A picking tool for lychees closes two jaws on a stalk. It must hold the bunch before the blades cut. This part is the fixed half of the grip, on one jaw.

Datum: the jaw's pivot; x toward the tip, y toward the other jaw, z from the jaw holder's outer face, with this part on the -z side.
- Holder: two 4.5 mm holes at x 19 and 31, y -6. Holder and blade together are 9.4 mm thick.
- Opposite is a sprung plate, 9.8 mm wide, with its middle at z -5.7. It has teeth 0.5 mm deep at a pitch of 4 mm, from x 54 to 82, and meets this part at about y 14 when shut.
- Stalks of 2 to 8 mm, pressed with 50 to 70 N, must not slip along their length with 2.5 kg hanging.
- The fork that bears the pivot reaches x 10 and, away from the other jaw, y -6, both with the jaw shut; the jaw swings 20°.

Sap and dust. Ten a year.

A bunch of 2.5 kg pulls along the stalk with 25 N while the clamp presses with only 50 to 70 N, so smooth faces might let it slip.

The gripping face therefore has two patterns. Teeth 0.5 mm deep at a pitch of 4 mm run from x 52 to 84 and mesh with the sprung plate's, so that even a 2 mm stalk is held and can't slide toward the tip. Two grooves, 2.4 mm wide and 1.4 mm deep, cross the teeth. The lands between them, the middle one 1.7 mm wide, bite across the stalk and resist the pull.

The body is 12.7 mm thick, which covers the whole width of the opposite plate. It begins at x 14, clear of the fork, and tapers toward the tip to slip between twigs. Two M4 threads go right through and take screws from the holder's side.

It is milled from aluminium: light at the arm's far end, and ten a year justify no tooling.

CAD program (build123d, mm):

```python
"""Rigid clamp. Here z starts at the plane where the blades meet, so the holder's outer face is at z -9.35."""

from collections import namedtuple
from build123d import *

FRAME_PLATE = 6.35
PITCH = {2: 0.4, 2.5: 0.45, 3: 0.5, 4: 0.7, 5: 0.8, 6: 1, 8: 1.25, 12: 1.75}
DRILL_POINT = 0.3  # in diameters
JAW_Y = 13
BLADE_T = 3
BLADE_OVERLAP = 1
BLADE_SCREWS = ((19, 6), (31, 6))
HOLDER_TOP = BLADE_T + FRAME_PLATE
CLAMP_START = 52
CLAMP_END = 84
CLAMP_DEPTH = 22
TOOTH = 0.6
TOOTH_PITCH = 4
PAD_Z = -10
PAD_H = 9.8
GRIP_GROOVE, GRIP_LAND, GRIP_FLOOR = 2.4, 1.7, {"rigid": 12.6, "sprung": -13.2}
CUT = Mode.SUBTRACT
Z = Vector(0, 0, 1)
Bore = namedtuple("Bore", "at along d depth kind", defaults=["through"])  # kind: through, blind, flat, reamed, reamed blind, tapped, tapped through


def outline(points):
    """A closed sketch through (u, v) or (u, v, corner radius)."""
    with BuildSketch(mode=Mode.PRIVATE) as sketch:
        turning = sum(a[0] * b[1] - a[1] * b[0] for a, b in zip(points, [*points[1:], points[0]]))
        Polygon(*[p[:2] for p in points][:: 1 if turning > 0 else -1], align=None)
        for u, v, radius in (p for p in points if len(p) == 3):
            fillet(sketch.vertices().sort_by_distance((u, v, 0))[0], radius)
    return sketch.sketch


def prism(sketch, start, end, plane=Plane.XY, mode=Mode.ADD):
    extrude(plane.offset(start) * sketch, end - start, dir=plane.z_dir, mode=mode)


def block(x0, x1, y0, y1, z0, z1, mode=Mode.ADD):
    with Locations(((x0 + x1) / 2, (y0 + y1) / 2, (z0 + z1) / 2)):
        Box(abs(x1 - x0), abs(y1 - y0), abs(z1 - z0), mode=mode)


def drill(holes):
    """Cuts the holes. A blind thread has its core hole three pitches deeper."""
    tools = []
    for hole in holes:
        plane = Plane(hole.at, z_dir=hole.along)
        tools.append(Solid.make_cylinder(hole.d / 2, hole.depth, plane))
        if hole.kind == "blind":
            tools.append(Solid.make_cone(hole.d / 2, 0, DRILL_POINT * hole.d, plane.offset(hole.depth)))
        if hole.kind == "tapped":
            tools.append(Solid.make_cylinder((hole.d - PITCH[hole.d]) / 2, 3 * PITCH[hole.d], plane.offset(hole.depth)))
    add(tools, mode=CUT)


BLADE_EDGE = -JAW_Y - BLADE_OVERLAP
RIGID_CLAMP_HOLES = [Bore((x, -y, -HOLDER_TOP), -Z, 4, CLAMP_DEPTH - HOLDER_TOP, "tapped through") for x, y in BLADE_SCREWS]
PAD_MIDDLE = PAD_Z - 0.1 - PAD_H / 2
GRIP_GROOVES = [PAD_MIDDLE + side * (GRIP_GROOVE + GRIP_LAND) / 2 for side in (-1, 1)]


def serrations(crest, way):
    """Teeth along the stalk, from the root of the jaw to its tip. Those of the two clamps mesh."""
    steps = enumerate(range(CLAMP_START, CLAMP_END + 1, TOOTH_PITCH // 2))
    return [(x, crest + way * TOOTH, 2) if k % 2 == (way < 0) else (x, crest, 0.3) for k, x in steps]


def grip_grooves(floor):
    """The lands between them bite across the stalk."""
    for z in GRIP_GROOVES:
        block(CLAMP_START - 10, CLAMP_END + 2, floor, 2 * floor, z - GRIP_GROOVE / 2, z + GRIP_GROOVE / 2, CUT)


with BuildPart() as clamp:
    prism(outline([(14, -12, 2), (14, 4, 3), (44, 8, 6), *serrations(-BLADE_EDGE, -1), (CLAMP_END, 5, 2), (42, -12, 10)]), -CLAMP_DEPTH, -HOLDER_TOP)
    grip_grooves(GRIP_FLOOR["rigid"])
    drill(RIGID_CLAMP_HOLES)

result = clamp.part
```
